Design the outboard half of a free-running track wheel. It closes the bearing space and carries the sprocket. All distances run outward from the wheel's inboard face.

The inboard half ends in a rim face at 19, with a spigot 33.96 mm across reaching 21.5. Inside that, the bearings' outer rings (28 mm) also end at 21.5; they are pressed in and must not be clamped. Both bearings have their own seals. Six M4 screws on a 42 mm circle arrive from inboard and end at 25.

The fixed 12 mm axle carries a 15 mm washer and a screw head up to 28.5. That screw is put in last, from outboard, through your part. The sprocket lies from 36 to 39: 20 mm bore, four M4 × 10 screws on a 30 mm circle. Keep inside a radius of 30 mm, where the chain begins.

Load: 260 N across the axis at the sprocket, no drive torque. Grit and dust; 24 a year.

With no torque to pass on, 6061-T6 is strong enough here. The hub is turned, drilled and tapped, then black anodised.

Its inboard flange is 50 mm across and 6 mm thick, so the six M4 screws use its whole depth and end flush. A recess fits over the spigot. Its floor lies 0.2 mm beyond the outer rings, which keeps them in without clamping them, and steps back another 1 mm near the middle to stay off the inner ring.

A 16 mm bore runs right through. It clears the fixed 15 mm washer, and the axle's end screw and key go in that way.

The barrel is 37 mm across. That leaves 1.5 mm of wall outside the sprocket's M4 threads and still clears the flange screws. Those threads are blind, 8.5 mm deep for screws that enter 7 mm. A shoulder at 36 and a 19.96 mm pilot locate the sprocket.

The part in CadQuery (millimetres):

```python
"""Idler hub."""

import math
import cadquery as cq

THREAD_PITCH = {3: 0.5, 4: 0.7, 5: 0.8, 8: 1.25}
SPROCKET_T = 3
SPROCKET_BORE = 20
SPROCKET_PCD = 30
SPROCKET_SCREWS = 4
TRACK_X = 161
HULL_HALF = 125
SKIN = 1.5
PLATE_X = HULL_HALF - SKIN  # the wheel's inboard face, from the robot's middle
HOUSING_PCD = 42
BEARING, BEARING_GAP, HOUSING_LIP, LIP_BORE = (12, 28, 8), 4, 1.5, 23  # 6001
SHAFT_D, SEAT_D, BEARING_W = BEARING
BEARING_STACK = 2 * BEARING_W + BEARING_GAP
SPROCKET_Z = TRACK_X - PLATE_X - SPROCKET_T / 2
HUB_END = SPROCKET_Z + SPROCKET_T
FIT = 0.04  # slip fits, taken off the shaft
LEAD_IN = 0.5
IDLER_RIM, IDLER_BOLTS, IDLER_FLANGE, IDLER_BARREL = 19, 6, (50, 6), 37
IDLER_SPIGOT, IDLER_BORE, IDLER_RELIEF, IDLER_END_PLAY = 34, 16, 1, 0.2
IDLER_TAP_DEPTH = 8.5
IDLER_DRILL_DEPTH = 11


def turned(outline):
    """A body of revolution about z, from its half section as (radius, z)."""
    return cq.Workplane("XZ").polyline(outline).close().revolve(360, (0, 0, 0), (0, 1, 0))


def drill_point(d, angle=118):
    return d / 2 / math.tan(math.radians(angle / 2))


def tapped_blind(d, tap_depth, drill_depth):
    """Half section of a blind tapped hole, as (radius, depth)."""
    core = d - THREAD_PITCH[d]
    return [(d / 2, 0), (d / 2, tap_depth), (core / 2, tap_depth), (core / 2, drill_depth), (0, drill_depth + drill_point(core))]


HOUSING_L = BEARING_STACK + HOUSING_LIP


def idler_hub_outside():
    """From the sprocket's pilot to the flange's rim, as (radius, z)."""
    r, back, pilot, c = IDLER_FLANGE[0] / 2, IDLER_RIM + IDLER_FLANGE[1], (SPROCKET_BORE - FIT) / 2, LEAD_IN
    return [(pilot - c, HUB_END), (pilot, HUB_END - c), (pilot, SPROCKET_Z), (IDLER_BARREL / 2, SPROCKET_Z), (IDLER_BARREL / 2, back), (r - c, back), (r, back - c)]


def idler_hub_recess():
    """From the flange's face to the bore, as (radius, z). Its floor keeps the outer rings in, and stands back from the inner one."""
    r, floor, c = IDLER_SPIGOT / 2, HOUSING_L + IDLER_END_PLAY, LEAD_IN
    return [(r + c, IDLER_RIM), (r, IDLER_RIM + c), (r, floor), (LIP_BORE / 2, floor), (LIP_BORE / 2, floor + IDLER_RELIEF), (IDLER_BORE / 2, floor + IDLER_RELIEF)]


blind_hole = turned([(0, 0), *[(r, -depth) for r, depth in tapped_blind(4, IDLER_TAP_DEPTH, IDLER_DRILL_DEPTH)]]).val()
bolt_holes = (
    cq.Workplane("XY", origin=(0, 0, IDLER_RIM))
    .polarArray(HOUSING_PCD / 2, 0, 360, IDLER_BOLTS)
    .circle(4 / 2)
    .extrude(IDLER_FLANGE[1])
)
screw_holes = (
    cq.Workplane("XY", origin=(0, 0, SPROCKET_Z))
    .polarArray(SPROCKET_PCD / 2, 45, 360, SPROCKET_SCREWS)
    .eachpoint(lambda loc: blind_hole.moved(loc))
)
hub = (
    turned([*idler_hub_outside(), (IDLER_FLANGE[0] / 2, IDLER_RIM), *idler_hub_recess(), (IDLER_BORE / 2, HUB_END)])
    .cut(bolt_holes)
    .cut(screw_holes)
)

result = hub
```
